- Four keys for a mower's control panel, which also keep rain and hose water out of the housing.
- Datum: the middle of the key row, on the panel's underside. The panel is 3 mm thick.
- The panel's underside is level from 13 mm ahead of the row backward. Further ahead only a tongue is level, ±30 mm wide at its root and ±24 mm at 22 mm ahead; beside it the housing's roof lies 0.3 to 0.9 mm higher.
- Openings: 13.6 x 11.6 mm at 10.5 and 31.5 mm to either side. Three have 2.3 mm corners; the one 10.5 mm to the left of the middle, looking ahead, has 5.5 mm corners.
- Light pipes, 2.8 mm across, pass down at 5 and 15 mm to either side, 17 mm ahead of the row.
- A circuit board, screwed up from below, lies 8.4 mm under the datum. Its switches stand 5 mm high under the keys.
- Board posts, 6.4 mm across: at ±40 mm, 16 mm behind the row; at ±32 mm, 31 mm ahead.
- Protection IPX6; sunlight and frost.
- One per mower, 40,000 a year.

A single silicone mat can be keys, springs and seal at once, and silicone stays soft in frost and sunlight. It measures 83 x 31.5 mm, which takes in keys and light pipes and stays between the posts.

Its rim is the seal. It is 9.4 mm high in a gap of 8.4 mm, so the board presses it by 0.5 mm at each end when it is screwed up. A narrow bead on top concentrates that pressure on the panel. The light pipes pass through 2.7 mm holes, tight by 0.1 mm.

From 12 mm ahead of the row forward the mat narrows to 44 mm, so that the whole rim lies on the level panel. A plain rectangle would leak at its two front corners. There its rim would run off the level panel and over a step of up to 0.9 mm, beyond which it would be pressed by only 0.1 mm in all instead of 1 mm.

The keys are 13 x 11 mm, with 0.3 mm of room all round at their foot, and stand 1.5 mm above the panel. A web of 1.2 mm lets them move. Under each a stub ends 0.2 mm above its switch, so that no key is held down at rest. A notch in the rim's foot, 2 mm wide and 1.5 mm high, lets air in from the dry housing. Without it the rim would shut in about 13 cm³ of air, which shrinks by a tenth from 20 to -10 °C and would draw the keys down by more than those 0.2 mm. The notch is at the middle of the rear side, and the 7.9 mm of rim above it carry the bead's pressure across. The open underside lets the mat be pressed in a plain two-part mould.

The part in build123d (millimetres):

```python
"""Keypad. The brief's datum lies at (0, -229, 299), and the mower's nose points to -y."""

import math
from build123d import *

DRAFT, WALL = 1, 3
BOARD_THICK = 1.6
PANEL_Z = 302
KEYS, KEY_Y, LAMPS, LAMP_Y = (-31.5, -10.5, 10.5, 31.5), -229, (-15, -5, 5, 15), -246
PANEL_BOARD_AT = (0, -212, 289)
CUT = Mode.SUBTRACT


def tan(degrees):
    return math.tan(math.radians(degrees))


def both(half):
    """Points on one side, and their mirror images across u = 0."""
    return [*half, *[(-p[0], *p[1:]) for p in half[::-1] if p[0]]]


def rect(u0, u1, v0, v1, r=0):
    return [(u0, v0, r), (u1, v0, r), (u1, v1, r), (u0, v1, r)]


def outline(points, z=0, inset=0, on=Plane.XY):
    """A sketch through corners (u, v) or (u, v, radius), z above its plane, with every side moved in by inset."""
    corners = [Vector(p[0], p[1], z) for p in points]
    turn = math.copysign(1, sum(a.cross(b).Z for a, b in zip(corners, corners[1:] + corners[:1])))
    edges, ends = [], []
    for k, p in enumerate(corners):
        a, b = (p - corners[k - 1]).normalized(), (corners[(k + 1) % len(corners)] - p).normalized()
        left = Vector(-a.Y - b.Y, a.X + b.X) / (1 + a.dot(b))
        p, hand = p + left * inset * turn, math.copysign(1, a.cross(b).Z)
        r = max(points[k][2] - inset * hand * turn, 0.3) if len(points[k]) > 2 and points[k][2] else 0
        run = r * abs(a.cross(b).Z) / (1 + a.dot(b))
        ends.append((p - a * run, p + (left - left.normalized()) * r * hand if r else None, p + b * run))
    for (start, middle, end), after in zip(ends, ends[1:] + ends[:1]):
        if middle is not None:
            edges.append(Edge.make_three_point_arc(start, middle, end))
        if (after[0] - end).length > 1e-6:
            edges.append(Edge.make_line(end, after[0]))
    return on * Face(Wire(edges))


def tapered(points, z0, z1, draft=DRAFT, inset=0, on=Plane.XY):
    """Two sketches to loft: the outline at z0, and drawn in by the draft at z1."""
    return [outline(points, z0, inset, on), outline(points, z1, inset + abs(z1 - z0) * tan(draft), on)]


def lofted(sketches, ruled=True):
    return Solid.make_loft([s.outer_wire() for s in sketches], ruled)


def prism(*sizes, **more):
    return lofted(tapered(*sizes, **more))


def post(u, v, d, z0, z1, draft=0.6, on=Plane.XY):
    """A boss or a cored hole: d across at z0, drawn in toward z1."""
    base = Plane(on.from_local_coords((u, v, z0)), on.x_dir, on.z_dir * math.copysign(1, z1 - z0))
    if not draft:
        return Solid.make_cylinder(d / 2, abs(z1 - z0), base)
    return Solid.make_cone(d / 2, d / 2 - abs(z1 - z0) * tan(draft), abs(z1 - z0), base)


floor, foot, switch, squeeze = PANEL_Z - WALL, PANEL_BOARD_AT[2] + BOARD_THICK, 5, 0.5  # at each end of its rim, which the board presses to the panel
mat = both([(22, LAMP_Y - 5, 3), (22, KEY_Y - 12, 3), (41.5, KEY_Y - 12, 3), (41.5, KEY_Y + 9.5, 3)])  # narrow in front, where only a tongue of the panel is level
keys = [rect(x - 6.5, x + 6.5, KEY_Y - 5.5, KEY_Y + 5.5, 2 if k != 2 else 5.2) for k, x in enumerate(KEYS)]
with BuildPart() as pad:
    loft(tapered(mat, foot - squeeze, floor), ruled=True)
    add(prism(mat, floor - 0.5, floor + squeeze, 5, 0.4) - prism(mat, floor - 0.5, floor + squeeze, -5, 2))
    add([prism(key, floor, PANEL_Z + 1.5, 2) for key in keys])
    loft(tapered(mat, foot - squeeze, floor - 1.2, inset=1.5), ruled=True, mode=CUT)
    add([post(x, KEY_Y, 4, floor - 1, foot + switch + 0.2, 3) for x in KEYS])  # these press the switches
    add([post(x, LAMP_Y, 2.7, floor - 2, floor, 0) for x in LAMPS], mode=CUT)
    add(prism(rect(-1, 1, KEY_Y + 7, KEY_Y + 10), foot - squeeze, foot - squeeze + 1.5), mode=CUT)  # lets air in under the mat

result = pad.part
```
